This axle carries a reel of hook-up wire that turns freely as the wire is drawn off, and an operator lifts axle and reel out together to change it. It lies in two upright hook plates, each 5 mm thick, whose inner faces stand 195 mm either side of the axle's middle. Each plate has an open notch, 22 mm wide at its mouth, with a seat rounded to a radius of 8 mm. The reel has a 25.3 mm bore, is 100 mm wide and weighs 1.1 kg; its centre sits 35 mm from the middle. Shaft collars of 25.05 mm bore, clamped by a set screw, keep it there. Reel and collars slide on over an end. The axle must not wander more than 2 mm endwise in the hooks. Use is indoors and dry, at 400 axles a year.

The load is only about 11 N, so handling and location settle the shape. I turn the axle from 25 mm bar in 6061-T6. At 414 mm long, with necks and flat cut, it weighs 198 cm³ × 2.7 g/cm³ = 0.53 kg; steel would be nearly three times that to lift with each reel.

The 25 mm body gives the reel 0.3 mm of play to turn on and fits the collars. Near each end a 16 mm neck drops into the hook's notch. The neck runs from 194 to 201 mm from the middle, which leaves 1 mm on both sides of the 5 mm plate, so the axle can shift 1 mm either way and no more.

Outside the necks the bar returns to 25 mm, not larger. These ends act as flanges against the hooks, yet the reel and collars still pass over them. A 1 mm chamfer leads them on. The 25 mm edges on both sides of each neck have a 1 mm chamfer too, because square ones can catch a collar or the reel on its way across. The set screws raise burrs on the soft bar, and on a plain round one a collar with 0.05 mm of play then jams when the reel is changed. So I mill a flat 0.5 mm deep and 7 mm wide along the whole length, edges broken, for the screws to press on; the burrs stay below the round that the collars slide over. Both ends are alike, so the axle can't go in the wrong way round.

CAD program (CadQuery, mm):

```python
"""Reel axle."""

import cadquery as cq

STAND_DEPTH = 390
HOOK_T = 5
AXLE_D = 25
AXLE_NECK = 16
AXLE_FLAT = 0.5  # depth of the flat under the collars' set screws

r, neck, inner = AXLE_D / 2, AXLE_NECK / 2, STAND_DEPTH / 2 - 1
axle = (
    cq.Workplane("XZ")
    .polyline([(0, 0), (r, 0), (r, inner - 1), (r - 1, inner), (neck, inner), (neck, inner + HOOK_T + 2), (r - 1, inner + HOOK_T + 2), (r, inner + HOOK_T + 3),
               (r, inner + HOOK_T + 7), (r - 1, inner + HOOK_T + 8), (0, inner + HOOK_T + 8)])
    .close()
    .revolve(360, (0, 0, 0), (0, 1, 0))
    .mirror("XY", union=True)
)
# the flat, from end to end; its edges are broken after milling
flat = cq.Workplane("XY", origin=(-r, 0, 0)).box(2 * AXLE_FLAT, AXLE_D, STAND_DEPTH + 2 * AXLE_D)

result = axle.cut(flat)
```
